Each of a bait boat's two propellers needs a housing that lets water in from below, keeps weed and fingers out, and guides the jet aft.

Datum: X forward from the outlet's aft end, which stands 25 mm behind the hull, Y from the shaft, Z up from the keel line. The shaft lies at Z = 31. The propeller is 46 mm across, at X = 20 to 36. A bulkhead stands at X = 100. Ahead of it the hull's flat bottom is at Z = 5, and a keel ridge begins at X = 117.4. Aft of it the hull's underside is at Z = 26, with an arch of 28.4 mm radius round the shaft. The hull is about 115 mm wide.

Bosses take 4.2 mm tapping screws from below at X = 110, Y = ±37.5 and X = 35, Y = ±34.5. A guard ring, 52.3 mm outside and 8 mm long, is bonded into the aft end. A 12 mm finger must not enter. Thrust is about 3 N. The housing comes off for propeller changes; 6,000 a year.

Intake box and outlet tube are one ABS moulding, so water finds no joint between them. A slide forms the bore from astern.

The tube is 56 mm outside, which leaves 0.4 mm to the hull's arch. Its bore of about 50 mm clears the propeller by 2 mm all round. At the aft end a 0.9 mm ledge locates the guard ring.

The face lies at Z = 2, above the keel line. Its slots are 6 mm wide, half of the finger, and stand in five staggered columns, so the bars between them are short. They open more than 3,000 mm² to a bore of 2,000 mm², which keeps the inflow slower than the jet. The outer slots wrap round the bilge. The box's aft wall is a V that leads the water into the tube.

Ahead of the bulkhead only a 3 mm lip remains, under the hull's bottom, for the front screws. The whole piece therefore slides off aft, past the propeller.

Both front holes have a counterbore from below, 9 mm wide and 1.5 mm deep. A 4.2 mm pan head is 3.1 mm high, so under a plain face at Z = 2 it would hang 1.1 mm below the keel line, and the boat would stand on it. In the counterbores the heads end 0.4 mm above the keel line, and each clamps the 1.5 mm of lip that is left against the hull. The front screws are 13 mm long, and reach 11.5 mm into their bosses.

The part in FreeCAD (millimetres):

```python
"""Grille."""

import math
import FreeCAD as App
import Part
from FreeCAD import Vector

BOTTOM_Z = 5
STEP_Z = 26
BILGE_R = 5
SHAFT_Z = 31
BULKHEAD_X = 100
GRILLE_Z, GRILLE_FRONT_X, GRILLE_HALF, GRILLE_WALL, GRILLE_V = 2, 117, 57, 2.5, (30, 53)
OUTLET_R, OUTLET_BORE, TAB_T, TAB_CHAMFER, TAB_NOTCH = 28, 50.6, 2.5, 11, 3.5
GUARD_L = 8
GUARD_LEDGE = 0.9
GRILLE_SCREWS, GRILLE_PAD_Z = [(110, 37.5), (35, 34.5)], 19
HEAD_SINK = (9, 1.5)  # width and depth of the front screws' counterbores; these screws are 13 long
GRILLE_SIDE_X = BULKHEAD_X - 0.4  # the side walls end just short of the bulkhead, and lean with it
SLOT_W, SLOT_PITCH, BLIND_SLOTS = 6, 10, [(108.5, 0, 29), (102.5, 0, 29), (111, 24.5, 15), (107, 48, 6)]  # X, Y, length
SLOT_COLUMNS = [(0, 15, 94, 6), (17.5, 42.5, 98.5, 6), (45.5, 60, 95, 4)]  # from Y, to Y, first X, count
CLEAR = {2.2: 2.4, 2.9: 3.2, 4.2: 4.5}
SIDES = (1, -1)
FAR = 800


def sin(a):
    return math.sin(math.radians(a))


def cos(a):
    return math.cos(math.radians(a))


def tan(a):
    return math.tan(math.radians(a))


def outline(points, z=0):
    return Part.makePolygon([Vector(x, y, z) for x, y in [*points, points[0]]])


def prism(points, z, height):
    return Part.Face(outline(points, z)).extrude(Vector(0, 0, height))


def mirrored(points):
    """A port half outline, closed by its starboard half."""
    return [*points, *[(x, -y) for x, y in reversed(points) if y]]


def ruled(*wires):
    return Part.makeLoft(list(wires), True, True)


def post(d, z0, z1, draft=1):
    """A drafted round boss from its root at z0 to its tip at z1, where it is d across."""
    return Part.makeCone(d / 2 + abs(z1 - z0) * tan(draft), d / 2, abs(z1 - z0), Vector(0, 0, z0), Vector(0, 0, z1 - z0))


def pin(d, z0, z1, x, y):
    return Part.makeCylinder(d / 2, z1 - z0, Vector(x, y, z0))


def rod(d, x0, x1, z=0, d1=None):
    """A cylinder or cone along X."""
    base, along = Vector(x0, 0, z), Vector(1, 0, 0)
    return Part.makeCone(d / 2, d1 / 2, x1 - x0, base, along) if d1 else Part.makeCylinder(d / 2, x1 - x0, base, along)


def rib(length, width, z0, z1, draft=1):
    """A drafted rib from its root at z0 to its tip at z1, where it is length by width."""
    grow = 2 * abs(z1 - z0) * tan(draft)
    rectangle = lambda l, w, z: outline([(-l / 2, -w / 2), (l / 2, -w / 2), (l / 2, w / 2), (-l / 2, w / 2)], z)
    return ruled(rectangle(length + grow, width + grow, z0), rectangle(length, width, z1))


def arch(x, z, radius):
    """The upper half of an outlet, with its sides leaning out down to z."""
    foot = radius / cos(2) + (SHAFT_Z - z) * tan(2)
    spring = [Vector(x, side * radius * cos(2), SHAFT_Z + radius * sin(2)) for side in SIDES]
    arc = Part.Arc(spring[0], Vector(x, 0, SHAFT_Z + radius), spring[1]).toShape()
    sides = Part.makePolygon([spring[1], Vector(x, -foot, z), Vector(x, foot, z), spring[0]])
    return Part.Face(Part.Wire([arc, *sides.Edges]))


def grille_plan(z, off):
    """The intake box from above: its aft wall is a V that leads into the outlet."""
    lean = (z - STEP_Z) * tan(2) - off
    tip, shoulder = (x - lean * 1.08 for x in GRILLE_V)
    half = GRILLE_HALF + 0.8 + lean
    front = GRILLE_FRONT_X + off
    # The tip of the V is rounded
    radius = 14 - off
    angle = math.atan2(half, shoulder - tip)
    reach = radius / math.tan(angle)
    x, y = tip + reach * math.cos(angle), reach * math.sin(angle)
    middle = tip + radius / math.sin(angle) - radius
    arc = Part.Arc(Vector(x, -y, z), Vector(middle, 0, z), Vector(x, y, z)).toShape()
    walls = Part.makePolygon([Vector(px, py, z) for px, py in mirrored([(x, y), (shoulder, half), (front, half)])])
    return Part.Wire([arc, *walls.Edges])


def intake_box(off, top):
    bottom = GRILLE_Z + off
    box = ruled(grille_plan(bottom, off), grille_plan(top, off))
    bilge = [e for e in box.Edges if abs(e.CenterOfMass.z - bottom) < 0.01 and abs(e.CenterOfMass.y) > 50]
    return box.makeFillet(BILGE_R + 1 - off, bilge)


def grille_slots():
    """Five staggered columns of slots, which end at the V; the outer ones wrap round the bilge."""
    clear = [(GRILLE_V[0] + GRILLE_WALL + 3, 0), (GRILLE_V[1] + GRILLE_WALL + 4, GRILLE_HALF + 4), (FAR, GRILLE_HALF + 4)]
    slots = []
    for y0, y1, first, count in SLOT_COLUMNS:
        middles, length = ([side * (y0 + y1) / 2 for side in SIDES], y1 - y0) if y0 else ([0], 2 * y1)
        slot = rib(SLOT_W - 0.5, length - 0.5, GRILLE_Z - 1, GRILLE_Z + 14, 1.2)
        slots += [slot.translated(Vector(first - k * SLOT_PITCH, y, 0)) for k in range(count) for y in middles]
    return Part.makeCompound(slots).common(prism(mirrored(clear), 0, STEP_Z))


def outlet_d(x, ledge=0):
    """The outlet's bore, or with its ledge the guard's seat."""
    return OUTLET_BORE + 2 * ledge - (x - GUARD_L) * 0.02


def outlet_bore(start):
    cone = lambda x0, x1, ledge: rod(outlet_d(x0, ledge), x0, x1, z=SHAFT_Z, d1=outlet_d(x1, ledge))
    return cone(start, GUARD_L, GUARD_LEDGE).fuse(cone(GUARD_L, GRILLE_V[1], 0))


tab_z, (pad_x, pad_y) = STEP_Z - TAB_T, GRILLE_SCREWS[1]
half, front = GRILLE_HALF + 0.8, GRILLE_SIDE_X
grille = intake_box(0, STEP_Z)
# Trim tabs on both sides of the outlet, notched beside it
tabs = prism(mirrored([(TAB_NOTCH, OUTLET_R - 0.5), (0, OUTLET_R + TAB_NOTCH), (0, half - TAB_CHAMFER), (TAB_CHAMFER, half), (GRILLE_V[1] + 1, half)]), tab_z, TAB_T)
# Outlet tube
tube = rod(2 * OUTLET_R, 0, GRILLE_V[1], z=SHAFT_Z).common(Part.makeBox(100, 100, STEP_Z - 1, Vector(-1, -50, 0)))
crown = arch(0, STEP_Z - 1, OUTLET_R).extrude(Vector(GRILLE_V[1], 0, 0))
# Screw bosses, faired into the tube
bosses = []
for side in SIDES:
    pad = lambda z, grow: outline([(pad_x, side * (pad_y + 4.5 + grow)), (4 - grow, side * (OUTLET_R - 3.5)), (pad_x, side * (OUTLET_R - 3.5))], z)
    bosses.append(ruled(pad(tab_z - 1.2, 0), pad(tab_z + 1, 0.1)))
    bosses.append(post(9.4, tab_z + 1, GRILLE_PAD_Z - 0.2).translated(Vector(pad_x, side * pad_y, 0)))
for piece in [tabs, tube, crown, *bosses]:
    grille = grille.fuse(piece)
grille = grille.removeSplitter()
grille = grille.cut(intake_box(GRILLE_WALL, 2 * SHAFT_Z + 5).cut(Part.makeBox(50, 200, BOTTOM_Z, Vector(BULKHEAD_X - 2, -100, 0))))
grille = grille.cut(outlet_bore(-1))
# Ahead of the bulkhead only a lip is left, which lies on the hull's bottom
ahead = prism([(front, BOTTOM_Z), (front - (STEP_Z + 1 - BOTTOM_Z) * tan(2), STEP_Z + 1), (FAR, STEP_Z + 1), (FAR, BOTTOM_Z)], -(half + 5), 2 * (half + 5))
grille = grille.cut(ahead.rotated(Vector(0, 0, 0), Vector(1, 0, 0), 90))
grille = grille.cut(grille_slots())
for x, y, length in BLIND_SLOTS:
    for middle in {side * y for side in SIDES}:
        grille = grille.cut(Part.makeBox(2.4, length, 1.2, Vector(x - 1.2, middle - length / 2, GRILLE_Z)))
for x, y in GRILLE_SCREWS:
    for side in SIDES:
        grille = grille.cut(pin(CLEAR[4.2], 0, STEP_Z + 1, x, side * y))
# Counterbores keep the front screws' heads above the keel line
for side in SIDES:
    grille = grille.cut(pin(HEAD_SINK[0], 0, GRILLE_Z + HEAD_SINK[1], GRILLE_SCREWS[0][0], side * GRILLE_SCREWS[0][1]))

result = grille.removeSplitter()
Part.show(result)
```
